Please design the front half of a toy robot's chest, 100,000 a year, for indoor use. X runs from the middle, Z up from the floor, Y forward from the seam.

- Back half: its screw towers, with sockets 5.2 mm wide and 1 mm deep, end at X ±35, Z 195, Y 11 and X ±31.5, Z 226, Y 2.
- Shoulder cranks, shared with the back half: each axis passes the chest's side at X ±42, Z 216, rising 15° outward. A 10 mm journal crosses the wall. Inboard follow a 12.4 mm barrel, from 2.1 to 19 mm, and a crank arm to 21.5 mm. A bent arm pulls the barrel outward.
- Neck: 16 mm square, at Z 225.6.
- Waist: screwed on at X ±24, Z 184, Y 14.5.
- Sensor board: front face Y 16.5, holes at X ±10.5, Z 183 and X ±11.6, Z 204.
- Buttons: at Z 202 a cap 7 mm high that widens upward from 8 to 9.8 mm, at Z 174 a hexagon 10.4 mm wide and 8.4 mm high; ears, 14 mm wide, at Y 24.8 and 22.8.
- Lenses: Z 192.3, 7 mm at X 0, 6.2 mm at X ±10, shoulders at Y 25.
- Screws for back half, waist and board: thread-forming, 2.3 x 8 mm.

Everything here can be formed from the seam or from the front, so I make it an ABS injection moulding that parts at Y 0, with 1.8 mm walls and 1° of draft.

The cranks lie half in this piece. Their bearings are therefore half-round notches in the seam, 10.25 and 12.65 mm across, and need no side cores. The outer notch is in the side wall, whose inside also takes the barrel's pull. The inner one is in a 1.5 mm rib about 17 mm further in, which keeps the crank in line. Another rib stands 0.25 mm behind the crank arm and stops it from sliding inward.

Bosses of 5 mm with 1.9 mm pilot holes end at the given faces of board and waist. Those for the back half go 1 mm further, into its towers, and so locate the halves. Pads behind the front skin give buttons and lenses flat seats. The hem climbs from Z 158 in the middle to 182.5 at the sides, and leaves the waist in view.

CAD program (CadQuery, mm):

```python
"""Chest front. X runs across, Y up from the floor and Z forward from the seam, so the brief's Z is Y here, and its Y is Z.
The names and notes of the sizes below keep the brief's letters."""

import math
import cadquery as cq

WALL = 1.8
RIB = 1.3
DRAFT, RIB_DRAFT = 1, 0.6
PLAY = 0.1  # a side, where pieces locate each other
RUN = 0.25  # on the diameter, where they turn
FAR, DEEP = 45, 40  # reach of cuts and ribs: beyond the deepest shell
PILOT = 1.9
BOSS = 5
SPIGOT = 1  # a boss enters its tower
SHOULDER_AT, SHOULDER_TILT = (42, 216), 15  # x, z; the axis rises outward
NECK_HALF = 8
SADDLE_Z = 225.6
TRUNK_FRONT = ((136, 26.6, 15.5, 2.6), (148, 26.6, 17.2, 2.6), (153, 26.6, 17.2, 2.6), (156, 26.2, 18.6, 2.6), (159, 28.6, 20.5, 2.6), (164, 33.8, 22.6, 2.6),
               (171, 37.8, 24.8, 2.6), (177, 39.4, 26, 2.6), (182, 40, 26.7, 2.6), (189, 43.8, 27.4, 2.6), (196, 49, 27.8, 2.6), (205, 54, 27, 2.6),
               (216, 56, 23, 2.6), (226, 54, 16, 2.6), (233, 48, 8.5, 2.6), (238, 42, 3, 2.6))
CHEST_TOP = [(36.6, 236.2, 2), (22.6, 234.3, 3), (19.2, 230.2, 6), (12.6, SADDLE_Z, 6)]
CHEST_HEM = [(50, 182.5), (36.5, 182.5, 3), (21.2, 173, 6), (18.3, 166, 7), (11.5, 160.4, 14), (0, 158.2, 25)]
CHEST_BAND = [(34, 231.3), (28, 232), (21.9, 218.4), (16.4, 208.1), (13.5, 206), (8.6, 207.6), (7.8, 205.6), (17.2, 201.2), (21.9, 210.4), (27.4, 214), (36.4, 216.2)]
CHEST_SHIELD = [(0, 168.3, 18), (8, 170.2, 12), (14, 176, 16), (17.6, 185.5, 25), (18.3, 194.2, 8), (16.2, 198.8), (5.6, 203.8)]
COLLAR = [(21.6, 229), (18.2, 223, 20), (11.2, 213.8, 10), (6.2, 210.6, 5), (-6.2, 210.6, 5), (-11.2, 213.8, 10), (-18.2, 223, 20), (-21.6, 229),
          (-19, 228.4), (-11.6, 220.2, 14), (0, 216.8, 18), (11.6, 220.2, 14), (19, 228.4)]
CHEST_SCREWS = [(35, 195, 11), (31.5, 226, 2)]
TOP_BUTTON, TOP_BUTTON_Z = [(4, -3.5, 0.5), (4.9, 3.5, 0.5)], 202
HEX_BUTTON, HEX_BUTTON_Z = [(2.5, -4.2, 0.5), (5.2, 0, 0.5), (2.5, 4.2, 0.5)], 174
BUTTON_STOPS = (24.8, 22.8)  # inside faces that the top and the hexagon button bear on
WINDOW_Z, WINDOW_PITCH, WINDOW_D, EYE_WINDOW_D = 192.3, 10, 6.2, 7
WINDOW_SEAT = 25
SENSOR_FACE, SENSOR_POSTS = 16.5, [(-10.5, 183), (10.5, 183), (-11.6, 204), (11.6, 204)]
WAIST_CUPS = [(24, 184, 14.5), (0, 145, 8.4)]  # x, z, and the end of the post; only the first is on the chest
LEVER_T = 2.5
CRANK_FOOT = -21.5
CRANK_BARREL = 12.4
CRANK_D = 10


def tan(degrees):
    return math.tan(math.radians(degrees))


def polar(radius, degrees, about=(0, 0)):
    return about[0] + radius * math.cos(math.radians(degrees)), about[1] + radius * math.sin(math.radians(degrees))


def flipped(points):
    return [(-p[0], *p[1:]) for p in points[::-1]]


def paired(points):
    """The points and their mirror images: a whole outline from its right half, or places on both sides."""
    return [*points, *flipped([p for p in points if p[0]])]


def oblong(x0, x1, y0, y1, radius=0):
    return [(x0, y0, radius), (x1, y0, radius), (x1, y1, radius), (x0, y1, radius)]


def outline_edges(points, z=0, inset=0):
    """Lines and arcs round (x, y) or (x, y, corner radius), set in by inset."""
    spots = [complex(*p[:2]) for p in points]
    hand = math.copysign(1, sum((a.conjugate() * b).imag for a, b in zip(spots, spots[1:] + spots[:1])))
    corners = []
    for k, p in enumerate(spots):
        come, go = ((b - a) / abs(b - a) for a, b in ((spots[k - 1], p), (p, spots[(k + 1) % len(spots)])))
        turn = math.atan2((go / come).imag, (go / come).real)
        left = 1j * (come + go) / abs(come + go)
        p += hand * inset * left / math.cos(turn / 2)
        if len(points[k]) < 3 or not points[k][2]:
            corners.append([p])
            continue
        radius = max(points[k][2] - inset * hand * math.copysign(1, turn), 0.3)
        reach = radius * math.tan(abs(turn) / 2)
        corners.append([p - come * reach, p + left * math.copysign(radius / math.cos(turn / 2) - radius, turn), p + go * reach])
    corners = [[cq.Vector(p.real, p.imag, z) for p in corner] for corner in corners]
    edges = []
    for here, there in zip(corners, corners[1:] + corners[:1]):
        if len(here) == 3:
            edges.append(cq.Edge.makeThreePointArc(*here))
        edges.append(cq.Edge.makeLine(here[-1], there[0]))
    return edges


def outline(points, z=0, inset=0):
    return cq.Wire.assembleEdges(outline_edges(points, z, inset))


def prism(points, z0, z1, draft, inset=0):
    """The outline from z0 to z1, narrowing toward z1 by draft (widening, if that is negative)."""
    return cq.Solid.makeLoft([outline(points, z0, inset), outline(points, z1, inset + abs(z1 - z0) * tan(draft))], True)


def peg(at, d, z0, z1, draft):
    """A round pin, d across at z0, narrowing toward z1 by draft."""
    return cq.Solid.makeCone(d / 2, d / 2 - (z1 - z0) * tan(draft), z1 - z0, cq.Vector(*at, z0), cq.Vector(0, 0, 1))


def running(steps):
    """The running totals of the steps, from 0."""
    totals = [0]
    for step in steps:
        totals.append(totals[-1] + step)
    return totals


def reached(run, s):
    """How many of the running totals s has reached."""
    return sum(r <= s for r in run)


def even(rows, count):
    """Rows at even steps, on curves that pass through the given ones and never overshoot them."""
    steps = [math.hypot(b[0] - a[0], max(abs(v - u) for u, v in zip(a[1:4], b[1:4]))) for a, b in zip(rows, rows[1:])]
    rates = [[(v - u) / h for u, v in zip(a, b)] for a, b, h in zip(rows, rows[1:], steps)]
    slopes = [rates[0], *([2 * p * q / (p + q) if p * q > 0 else 0 for p, q in zip(a, b)] for a, b in zip(rates, rates[1:])), rates[-1]]
    run, out = running(steps), []
    for i in range(count):
        s = i * run[-1] / (count - 1)
        k = min(reached(run, s), len(steps)) - 1
        h = steps[k]
        t = (s - run[k]) / h
        out.append([(1 + 2 * t) * (1 - t) ** 2 * a + t * (1 - t) ** 2 * h * p + t * t * (3 - 2 * t) * b + t * t * (t - 1) * h * q
                    for a, b, p, q in zip(rows[k], rows[k + 1], slopes[k], slopes[k + 1])])
    return out


def set_in(rows, inset):
    """The rows of the surface that lies inset below the given one (above it, if negative)."""
    fine, out = even(rows, 600), []
    low, high = rows[0][0] + 0.98 * inset, rows[-1][0] - 0.98 * inset
    inner, outer = (min, max) if inset > 0 else (max, min)
    for y in [low + (r[0] - rows[0][0]) * (high - low) / (rows[-1][0] - rows[0][0]) for r in fine[::12] + fine[-1:]]:
        near = [(r, math.copysign(math.sqrt(inset ** 2 - (r[0] - y) ** 2), inset)) for r in fine if abs(r[0] - y) < abs(inset)]
        out.append((y, outer(r[1] + d for r, d in near), inner(r[2] - d for r, d in near), inner(r[3] - d for r, d in near), near[len(near) // 2][0][4]))
    return out


def section(row, slope, shear, base):
    """Half an outline at height y, x0 to x1 wide and deep from the parting; the fullness is 2 for an ellipse."""
    y, x0, x1, deep, fullness = row
    half = (x1 - x0) / 2
    lean = min(slope * deep, 0.6 * half)
    n = 2 / fullness
    turns = [k * math.pi / 240 for k in range(241)]
    rise = [math.sin(t) ** n if 0 < k < 240 else 0 for k, t in enumerate(turns)]
    fine = [complex(x0 + half + (half - lean * r) * math.copysign(abs(math.cos(t)) ** n, math.cos(t)), base + (deep - base) * r) for t, r in zip(turns, rise)]
    run = running(abs(b - a) for a, b in zip(fine, fine[1:]))
    points = [fine[0]]
    for k in range(1, 14):
        s = run[-1] * k / 14
        i = reached(run, s) - 1
        points.append(fine[i] + (fine[i + 1] - fine[i]) * (s - run[i]) / (run[i + 1] - run[i]))
    points.append(fine[-1])
    ways = [cq.Vector(-lean, -way * shear * deep, way * deep).normalized() * (run[-1] / 14) for way in (1, -1)]
    return cq.Edge.makeSpline([cq.Vector(p.real, y - shear * p.imag, p.imag) for p in points], ways, parameters=list(range(15)), scale=False)


def skin(rows, inset=0, base=0):
    """A drafted half body lofted along Y through rows of (y, x0, x1, depth, fullness), from the plane Z = base."""
    count = max(2 * len(rows), 12)
    rows = even(set_in(rows, inset) if inset else rows, count)
    near = [(rows[max(k - 1, 0)], rows[min(k + 1, count - 1)]) for k in range(count)]
    steep = [min(math.hypot(1, max(abs(b[1] - a[1]), abs(b[2] - a[2])) / (b[0] - a[0])), 4) for a, b in near]
    sections = [section(r, tan(1.5) * s, tan(DRAFT) * (2 * k / (count - 1) - 1), base) for k, (r, s) in enumerate(zip(rows, steep))]
    lofted = cq.Solid.makeLoft([cq.Wire.assembleEdges([s]) for s in sections])
    face = cq.Workplane(obj=lofted).faces("%BSPLINE").val()
    *rails, first, last = sorted(face.Edges(), key=lambda e: e.positionAt(0.5).z)
    chords = [cq.Edge.makeLine(e.positionAt(0), e.positionAt(1)) for e in (first, last)]
    ends = [cq.Face.makeFromWires(cq.Wire.assembleEdges(edges)) for edges in ([first, chords[0]], [last, chords[1]], [*rails, *chords])]
    return cq.Solid.makeSolid(cq.Shell.makeShell([face, *ends])).fix()


def centred(rows):
    """Rows from (y, half width, depth, fullness)."""
    return tuple((y, -half, half, deep, n) for y, half, deep, n in rows)


def room(rows, wall=WALL):
    return skin(rows, wall, -0.5)


def bevel_tool(rows, points, low, high):
    """An upright form with a sloping band that follows the skin, between two rings of (inset, height over the skin)."""
    body = skin(rows)
    face = cq.Workplane(obj=body).faces("%BSPLINE").val()

    def over(spot, height):
        stem = cq.Edge.makeLine(cq.Vector(spot.x, spot.y, -1), cq.Vector(spot.x, spot.y, FAR)).intersect(body)
        p = cq.Vector(spot.x, spot.y, max(v.Z for v in stem.Vertices()))
        return p + cq.Vector(0, 0, height / abs(face.normalAt(p).normalized().z))

    rings = []
    counts = [2 + round(edge.Length() / 5) for edge in outline_edges(points)]
    for inset, height in (low, high):
        runs = [[over(edge.positionAt(k / n), height) for k in range(n)] for edge, n in zip(outline_edges(points, 0, inset), counts)]
        rings.append(cq.Wire.assembleEdges([cq.Edge.makeSpline([*run, after[0]]) for run, after in zip(runs, runs[1:] + runs[:1])]))
    return cq.Solid.makeLoft([outline(points, -1, low[0]), *rings, outline(points, FAR, high[0])], True)


def raised_plate(rows, points, height, slope=0.8):
    """A raised plate with bevelled edges, slope wide for each millimetre that they rise."""
    tool = bevel_tool(rows, points, (-slope * (height / 2 + 0.3), -0.3), (slope * (height / 2 + 0.3), height + 0.3))
    return tool.intersect(skin(rows, -height)).Solids()


def sunk_plate(rows, points, depth, slope=0.7):
    """What is cut away to sink a plate or a line with bevelled edges into the skin."""
    tool = bevel_tool(rows, points, (0.3 * slope, -depth - 0.3), (-slope * (depth + 0.3), 0.3))
    return tool.cut(skin(rows, depth)).Solids()


def rib(points, z0=-1):
    """Stands on the inside of a shell, with its free edge at z0."""
    return prism(points, z0, DEEP, -RIB_DRAFT)


def pilot(at, z0, z1):
    return peg(at, PILOT, z0, z1, RIB_DRAFT)


def post(at, z0):
    """A boss for a thread-forming screw, from its end at z0 to the inside of a shell."""
    return peg(at, BOSS, z0, DEEP, -RIB_DRAFT).cut(pilot(at, z0, FAR))


def both_sides(solids):
    return [s for solid in solids for s in (solid, solid.mirror("YZ"))]


def group(solids):
    return cq.Workplane().newObject(solids)


SHOULDER_AXIS = cq.Location((*SHOULDER_AT, 0), (0, 0, 1), SHOULDER_TILT)  # its X, called s below, runs outward along the crank's axis from the chest's side; its Y runs up across that axis


def crank_seat(s0, s1, d):
    return cq.Solid.makeCylinder(d / 2, s1 - s0, cq.Vector(s1, 0, 0), cq.Vector(-1, 0, 0)).moved(SHOULDER_AXIS)


def shifted(points, x, y):
    return [(p[0] + x, p[1] + y, *p[2:]) for p in points]


BUTTONS = ((TOP_BUTTON, TOP_BUTTON_Z, BUTTON_STOPS[0]), (HEX_BUTTON, HEX_BUTTON_Z, BUTTON_STOPS[1]))
WINDOWS = ((-WINDOW_PITCH, WINDOW_D), (0, EYE_WINDOW_D), (WINDOW_PITCH, WINDOW_D))

rows = centred(TRUNK_FRONT)
sides = paired([polar(80, SHOULDER_TILT - 90, SHOULDER_AT), *CHEST_TOP])
rib_face = CRANK_FOOT + LEVER_T + 0.35
strut = -CRANK_BARREL / 2 - 2.6
bracket = [(rib_face, strut), (0, strut), (0, strut + RIB), (rib_face + 1.5, strut + RIB), (rib_face + 1.5, 25), (rib_face, 25)]  # inner bearing of a crank

outside = (
    cq.Workplane(obj=skin(rows))
    .intersect(prism(sides, -1, FAR, DRAFT))
    .union(group(raised_plate(rows, paired(CHEST_SHIELD), 0.9) + both_sides(raised_plate(rows, CHEST_BAND, 0.9))))
    .cut(group(sunk_plate(rows, COLLAR, 0.7)))
)

# shoulder faces, the saddle for the neck, the hem over the waist, and the cranks' bearings
hollow = (
    cq.Workplane(obj=room(rows))
    .intersect(prism(sides, -1, FAR, DRAFT, WALL))
    .union(prism(paired([(50, 130), *CHEST_HEM]), -1, FAR, DRAFT))
    .union(prism(oblong(-NECK_HALF, NECK_HALF, SADDLE_Z - 4, SADDLE_Z + 2), -1, NECK_HALF + PLAY, DRAFT, -0.15))
    .cut(group(both_sides([rib(bracket).moved(SHOULDER_AXIS)])))
    .union(group(both_sides([crank_seat(rib_face - 0.5, rib_face + 2.5, CRANK_BARREL + RUN), crank_seat(-WALL - 1, 1, CRANK_D + RUN)])))
    .cut(group([post(at[:2], at[2]) for at in paired(WAIST_CUPS[:1])]))
)

hollow = (
    hollow
    .cut(group([rib(oblong(-7.4, 7.4, z - 4.6, z + 4.6, 1), stop) for _, z, stop in BUTTONS]))  # seats of the buttons' ears
    .cut(rib(oblong(-14.6, 14.6, WINDOW_Z - 4.5, WINDOW_Z + 4.5, 4), WINDOW_SEAT))
    .union(group([prism(shifted(paired(cap), 0, z), stop - 1, FAR, DRAFT, -0.2) for cap, z, stop in BUTTONS]))
    .union(group([peg((x, WINDOW_Z), d + 2 * PLAY, WINDOW_SEAT - 1, FAR, DRAFT) for x, d in WINDOWS]))
    .cut(group([post(at, SENSOR_FACE) for at in SENSOR_POSTS]))
    .cut(group(both_sides([rib(oblong(CRANK_FOOT - 0.25 - RIB, CRANK_FOOT - 0.25, -3.5, 3.5)).moved(SHOULDER_AXIS)])))  # keeps the crank in place
    .cut(group([post(p[:2], p[2] - SPIGOT) for p in paired(CHEST_SCREWS)]))
)

# A shell is its outside form less the form of its core.
result = outside.cut(hollow)
```
